Two upright rods keep a 200 kg counterweight from swaying as it hangs on its ropes; please design the rod. We need 120 a year.

Heights are from the floor. The rod's top bears under a 5 mm steel cap at 1,915 mm and is held by one M6 × 16 countersunk screw. With the cap off, the rod stands in a blind hole in the base, from 132 mm down to 116 mm. That hole and the sliding bushes will be bored 0.5 mm larger than your rod.

The rod's centre is 12 mm from the edge of the weight plates, which must pass it freely. If one rope fails, up to 60 N pushes the two rods sideways at mid height, half on each. The weights and their lock strip have at least 3 mm to the covers and must not touch them. It's dry indoors, and the bushes are greased.

Bowing decides the diameter. Over 1,783 mm between base and cap, 30 N at the middle bends a 20 mm steel rod by F·L³ / 48EI = 2.1 mm. Play in the bushes and at the foot adds 0.4 mm, which makes 2.5 mm. That stays inside the 3 mm to the covers, but only if the rod itself is straight to within 0.4 mm. A 16 mm rod would bow 5.2 mm and let the lock strip rub. At 20 mm, the rod also leaves 2 mm to the plates.

Bright drawn C45 bar already has the size and surface that greased bushes need, so I leave it unground. But it can come bowed by 1 mm or more in each metre, so once it is cut to length, each rod must be straightened to within 0.4 mm over its whole length. The length is 1,798 mm, from the cap down to 117 mm. That keeps the foot 1 mm off the bottom of its hole, so the screw can pull the top tight against the cap.

Both ends have a 2 mm chamfer, which leads the bushes on. The top has a blind M6 thread 14 mm deep; the screw reaches 11 mm into it.

The part in CadQuery (millimetres):

```python
"""Guide rod, upright; z = 0 is its foot, 117 mm above the floor."""

import math
import cadquery as cq

TOP = 1915
GUIDE_D = 20
GUIDE_Z0 = 117
GUIDE_LEAD = 2
PITCH = {4: 0.7, 5: 0.8, 6: 1, 8: 1.25, 10: 1.5, 12: 1.75, 16: 2}
TAP_DRILL = {4: 3.3, 5: 4.2, 6: 5, 8: 6.8, 10: 8.5, 12: 10.2, 16: 14}


def drill_depth(m, depth):
    """How deep the drill's full diameter goes: a blind thread has three pitches of run-out."""
    return depth + 3 * PITCH[m]


def hole_tool(m, depth):
    """What one hole takes away, from z = 0 along -z."""
    core = TAP_DRILL[m] / 2
    drilled = drill_depth(m, depth)
    tip = drilled + core / math.tan(math.radians(59))
    return (
        cq.Workplane("XZ")
        .polyline([(0, 0), (m / 2, 0), (m / 2, -depth), (core, -depth), (core, -drilled), (0, -tip)])
        .close()
        .revolve(360, (0, 0, 0), (0, 1, 0))
    )


r, length = GUIDE_D / 2, TOP - GUIDE_Z0

result = (
    cq.Workplane("XY")
    .circle(r)
    .extrude(length)
    .edges("%CIRCLE")
    .chamfer(GUIDE_LEAD)
    .cut(hole_tool(6, 14).translate((0, 0, length)))
)
```
